- This part carries the two stabilising paddles of a model helicopter's rotor head and turns them in pitch together.
- All positions are from the mast's axis and the same on both sides.
- Two ball bearings with a 2 mm bore carry it, between 13 and 15 mm.
- A control arm with a 2.05 mm bore grips it from 15 to 19.5 mm.
- A sliding trim weight of 0.7 g, with the same bore, sits near 94 mm.
- Each paddle starts at 96 mm and has an M2 thread 14.7 mm deep. It weighs 3.6 g, centred 121 mm out.
- The head turns at 2,400 rpm, and air pushes each paddle up or down with about 0.7 N.
- Crashes bend it often, so it must come out without dismantling the head.
- 1,000 a year plus spares.

Everything slides on from the ends, so the bar is one straight piece of 2 mm stainless 304 wire, 220 mm long, with no shoulder or step. With the paddles and weights off and the arms slackened, a straight bar draws out sideways through arms and bearings. A bend will not pass their bores, so a bar bent at one end is pulled out by that end. If both ends are bent, one is first cut off outside its control arm and the burr filed away.

At a full 2.00 mm the bar could jam, because a 2 mm bearing's bore may be 0.008 mm under size. The wire is therefore ground to between 1.98 and 1.99 mm before it is threaded, which leaves at least 0.002 mm in the tightest bore.

The last 15 mm at each end is threaded M2. Of that, 14 mm lies inside the paddle, 0.7 mm short of the bottom of its thread.

A paddle pulls outward with 0.0036 x 0.121 x 251² = 27 N, which is 13 MPa in the thread. The air load bends the bar more: 0.7 N acting 101 mm outside the control arm gives 71 N mm, or 93 MPa in a 1.98 mm wire. Hard-drawn wire takes that. A crash will still bend it, and then a cut and threaded length is quick to replace.

CAD program (build123d, mm):

```python
"""Flybar."""

from build123d import *

FLYBAR_D = 1.985  # ground to 1.98 to 1.99, to slide through 2 mm bearings
FLYBAR_END = 110
X, Y, Z = Vector(1, 0, 0), Vector(0, 1, 0), Vector(0, 0, 1)


def at(point, z_dir=Z, x_dir=None):
    z_dir = Vector(z_dir).normalized()
    x_dir = Vector(x_dir) if x_dir is not None else (Y if abs(z_dir.X) > 0.9 else X)
    return Location(Plane(Vector(point), x_dir - z_dir * x_dir.dot(z_dir), z_dir))


def peg(start, way, d, mode=Mode.ADD):
    with Locations(at(start, way)):
        Cylinder(d / 2, way.length, align=(Align.CENTER, Align.CENTER, Align.MIN), mode=mode)


with BuildPart() as bar:
    peg((0, 0, -FLYBAR_END), Z * 2 * FLYBAR_END, FLYBAR_D)

result = bar.part
```
